- Shuts the gap between a robot vacuum's floor pan and the moving housing of its roller, so that dust stays out of the body.
- Datum: x from the centreline, y rearward from the centre; mm. The skirt lies on the pan's upper face.
- Opening in the pan: x −88 to 96.2, y 2.5 to 59.5; from x 78 it starts at y 0.
- Housing at that level: x −82.2 to 81, y 11.5 to 54.5; its gear case reaches x 93.8, y 5.4 to 47.4, and a screw ear about 3 higher reaches y 50.5.
- Four ledges on the housing, 10 wide and 1.2 proud: x ±39 in front, ±70.5 behind. The roller guard's hooks, 8 wide, grip over them and stand 2.5 proud of the housing.
- At that level the housing's walls shift up to 2.7 forward and 1.4 back as it swings. The gear case's front slopes, and meets that level at y 0.9 when fully down and at y 13.2 when fully up.
- Its two stops, 5 wide, must land on bare pan at x ±58, ahead of y 2.5.
- Obstacles on the pan: wall at x 98.7; bosses 7.6 across at (±46, 66) and 26.6 across at (106, 65).
- Damp dust. 30,000 a year.

A gap that changes by more than 2 mm needs a lip that bends and hardly pushes back, because only the housing's own weight keeps the roller down. EPDM 0.5 mm thick does that and stands damp. It is flat, so a steel-rule die cuts it in one stroke.

The inner edge follows the housing, gear case and hooks with 0.3 mm to spare at most places. The free lip is 8.7 mm wide in front, 4.1 mm behind the housing and 11.8 mm behind the gear case.

Outside the opening it overlaps the pan by 4 mm, which is the bonding land. On the left the wall leaves room for only 2.2 mm, so that edge needs the most care in bonding. Slots 7 mm wide let the stops reach the pan, and round notches clear the three bosses. With the housing fully up, 3 to 4 mm opens behind it and about 8 mm ahead of the gear case, whose front slopes; what dust passes there is to be tested.

Behind the gear case the cut-out ends at y 47.7, so the lip reaches in under the screw ear, which stays over 1 mm above it even with the housing fully down. A cut-out that cleared the ear too would run to y 51.2, and leave 3.8 mm open over a width of 13 mm while the housing is at rest. The stops' slots end at the pan's edge, y 2.5. If they ran on to y 4, each would leave a hole of 7 × 1.5 mm; as it is, a stop that lands on the pan just bends the lip down beyond the edge.

The model, in build123d:

```python
"""Roller skirt. A soft lip on the chassis' floor that shuts the gap round the floating housing."""

from build123d import *

SIDES = (1, -1)  # left, right
WALL = 2
LID_Z = 12.8
LID_TOP = LID_Z + WALL
ROLLER_Y = 33
TUNNEL_R = 19.5
TUNNEL_END = -80
DRIVE_X = 79
HOOK_X = {-1: 39, 1: 70.5}
HOOK_W = 10
CATCH_OUT = 1.2
OPENING_FRONT, OPENING_REAR, OPENING_LEFT, OPENING_RIGHT, OPENING_NOTCH, SKIRT_T = 2.5, 59.5, 96.2, -88, 2.5, 0.5
REST_X, REST_W, REST_Y = 58, 5, OPENING_FRONT - 3
PUMP_Y = 66
NOZZLE_X = 46
NOZZLE_D = 4
SPEAKER = (106, 65)
SPEAKER_D = 23


def rect(x0, x1, y0, y1, r=0):
    with BuildSketch() as s:
        with Locations(((x0 + x1) / 2, (y0 + y1) / 2)):
            RectangleRounded(abs(x1 - x0), abs(y1 - y0), r) if r else Rectangle(abs(x1 - x0), abs(y1 - y0))
    return s.sketch


CUT = Mode.SUBTRACT


def both(*places):
    """Places on the left, and their mirror images on the right."""
    return [(s * p[0], *p[1:]) for s in SIDES for p in places]


CATCHES = [(k * HOOK_X[s], ROLLER_Y + s * (TUNNEL_R + WALL), s) for s in SIDES for k in SIDES]

half = TUNNEL_R + WALL + 0.3
with BuildPart() as p:
    with BuildSketch():
        add(rect(OPENING_RIGHT - 4, OPENING_LEFT + 2.2, OPENING_FRONT - 4, OPENING_REAR + 4, 1))
        add(rect(DRIVE_X - 5, OPENING_LEFT + 2.2, OPENING_FRONT - OPENING_NOTCH - 4, ROLLER_Y, 1))
        add(rect(TUNNEL_END - WALL - 0.5, DRIVE_X + WALL + 0.3, ROLLER_Y - half, ROLLER_Y + half + 0.6), mode=CUT)
        add(rect(DRIVE_X - 0.3, DRIVE_X + LID_TOP + 0.3, OPENING_FRONT + 2.5, ROLLER_Y + 14.7), mode=CUT)  # the gear case's screw ear stays above the lip
        for x, y, s in CATCHES:
            add(rect(x - HOOK_W / 2 - 0.3, x + HOOK_W / 2 + 0.3, y - s, y + s * (CATCH_OUT + 1.8)), mode=CUT)
        with Locations(*both((REST_X, REST_Y))):
            Rectangle(REST_W + 2, 2 * (OPENING_FRONT - REST_Y), mode=CUT)  # ends at the pan's edge
        with Locations(*both((NOZZLE_X, PUMP_Y))):
            Circle(NOZZLE_D / 2 + 2.2, mode=CUT)
        with Locations(SPEAKER):
            Circle(SPEAKER_D / 2 + 2.2, mode=CUT)
    extrude(amount=SKIRT_T)

result = p.part
```
